Ingots of up to 8 kg rise in front of a horizontal shaft and pass over it onto two conveyor chains. This part closes the space behind them and leads them over the top. All sizes are from the shaft's axis and the machine's centreline. Slide rails at 141 to 161 mm on each side carry the ingots, their faces 65 mm in front, up to 10 mm below the axis. The conveyor chains are 20 mm wide, centred 108 mm out, and their tops are 60 mm up. Four 20 mm bosses, 60 mm either side and 130 and 550 mm down, end 55 mm in front. An M12 x 1 sensor looks forwards on the centreline, 180 mm down. A frame rail lies 840 mm down. Forty a year, in a dusty foundry.

The slide rails carry the ingots most of the way, so this part sees only one ingot, 78 N, as it goes over the top. Sheet of 3 mm S235 is enough. It is laser-cut, its top is rolled, and it is powder coated.

The outer radius is 58 mm. That leaves the sheet about 2 mm below the chain tops, so the chains pick the ingot up and it doesn't stay on the sheet. The top runs on 60 mm past the axis.

Below, the sheet is 280 mm wide and clears each rail by 1 mm. From 80 mm below the axis upwards it narrows to a 170 mm tongue, which passes the conveyor chains with 13 mm to spare. The sensor's hole is tapped in the sheet, and its bottom edge stops 2 mm above the frame rail.

CAD program (FreeCAD, mm):

```python
"""Centre backing."""

import math

import FreeCAD as App
import Part
from FreeCAD import Vector

SIDES = (-1, 1)  # near, far
PX = Vector(1, 0, 0)
FRAME_TUBE = (50, 50, 5)
EDGE_BREAK = 0.3  # on cut edges that a hand meets, where the piece is too large to tumble
T = FRAME_TUBE[0]
FRAME_Z = (280, 1280)
BOTTOM_Z = FRAME_Z[0] + T / 2
HEAD_Z = 1170
BACKING = 3
BACKING_R = 58
BACKING_RUN = 60
CENTRE_WIDTH = 280
TONGUE_WIDTH = 170
LUG_SENSOR_Z = 990


def both(size):
    return (-size / 2, size / 2)


def block(x, y, z):
    """A box between the limits x, y and z."""
    sizes = [abs(b - a) for a, b in (x, y, z)]
    return Part.makeBox(*sizes, Vector(min(x), min(y), min(z)))


def break_edges(piece, t, size):
    """Chamfers the cut edges on both faces of a sheet, but not its round holes. Size 0 leaves the piece as it comes from laser and brake."""
    def is_smooth(edge):
        """The bend runs into the flats at x = 0 and at z = 0."""
        centre = edge.CenterOfMass
        return abs(centre.x) < 0.001 or abs(centre.z) < 0.001

    if not size:
        return piece
    edges = [e for e in piece.Edges if not e.isClosed() and abs(e.Length - t) > 0.001 and not is_smooth(e)]
    return piece.makeChamfer(size, edges)


BACKING_FOOT = BOTTOM_Z + T / 2 + 2 - HEAD_Z


def backing_section():
    """It rises in front of the head shaft, which is the origin, and curves over it."""
    def point(x, z):
        return Vector(x, -CENTRE_WIDTH / 2, z)

    def bend(r):
        middle = r * math.sqrt(0.5)
        return Part.Arc(point(0, r), point(-middle, middle), point(-r, 0)).toShape()

    outside = BACKING_R
    inside = BACKING_R - BACKING
    return Part.Face(Part.Wire([
        Part.makeLine(point(BACKING_RUN, outside), point(0, outside)),
        bend(outside),
        Part.makeLine(point(-outside, 0), point(-outside, BACKING_FOOT)),
        Part.makeLine(point(-outside, BACKING_FOOT), point(-inside, BACKING_FOOT)),
        Part.makeLine(point(-inside, BACKING_FOOT), point(-inside, 0)),
        bend(inside),
        Part.makeLine(point(0, inside), point(BACKING_RUN, inside)),
        Part.makeLine(point(BACKING_RUN, inside), point(BACKING_RUN, outside)),
    ]))


edge_break = EDGE_BREAK

piece = backing_section().extrude(Vector(0, CENTRE_WIDTH, 0))
for s in SIDES:  # room for the conveyor chains
    piece = piece.cut(block(both(200), (s * TONGUE_WIDTH / 2, s * CENTRE_WIDTH), (-80, 100)))
piece = piece.cut(Part.makeCylinder(12 / 2, BACKING, Vector(-BACKING_R, 0, LUG_SENSOR_Z - HEAD_Z), PX))
piece = break_edges(piece, BACKING, edge_break)

result = piece
Part.show(result)
```
